- Sets how far one keeper draws in a cabinet door, and so how hard the door's gasket is squeezed there.
- It lies between the door post and the keeper's foot. One is fitted under each of four keepers; the fitter takes it out where the squeeze is too small.
- Datum: midway between the keeper's two M6 screws, which stand at z ±14.
- The keeper's foot bears from x −8.7 to 10 and is 50 high. A wall of the post rises at x 19.5.
- Gasket: foam 5.9 thick, squeezed to 4 with the shim in place. The aim is 25 to 40 %.
- The place lies outside the gasket, in reach of dust and splashing water.
- 1,200 a year.

Thickness is the one size that matters here. With the shim in, the foam is squeezed by 1.9 / 5.9 = 32 %. Taking it out lets the keeper draw the door in by the shim's thickness, and 40 % is the limit: 0.40 × 5.9 − 1.9 = 0.46. A sheet of 0.46 therefore gives the largest useful step.

It is laser cut from galvanised sheet and left unpainted. Zinc protects it outside the gasket, while paint would add to the thickness and creep under the screws.

The outline, 20 × 50, backs the flat of the keeper's foot. It is the same about both middle lines, so it can't be put in the wrong way round. Two closed holes of 6.6 hang it on the M6 screws while the keeper is offered up; to remove it, both screws come out.

The part in OpenSCAD (millimetres):

```openscad
// Keeper shim.

$fn = 96;

CLEAR_6 = 6.6;
LEAF_H = 50;
LEAF_SCREW_Z = [-14, 14];
KEEPER_FOOT = 10;
SHIM_T = 0.46;
CORNER_R = 2;
eps = 0.01;

module rounded_rectangle(width, height, radius) {
    offset(r = radius)
        square([width - 2 * radius, height - 2 * radius], center = true);
}

// one more or one less sets the squeeze of the door's gasket
// drawn lying flat on the brief's datum: y here is the brief's z, up the post, and z runs out from the post
module keeper_shim() {
    difference() {
        linear_extrude(height = SHIM_T)
            rounded_rectangle(2 * KEEPER_FOOT, LEAF_H, CORNER_R);
        for (y = LEAF_SCREW_Z)
            translate([0, y, -eps])
                cylinder(d = CLEAR_6, h = SHIM_T + 2 * eps);
    }
}

keeper_shim();
```
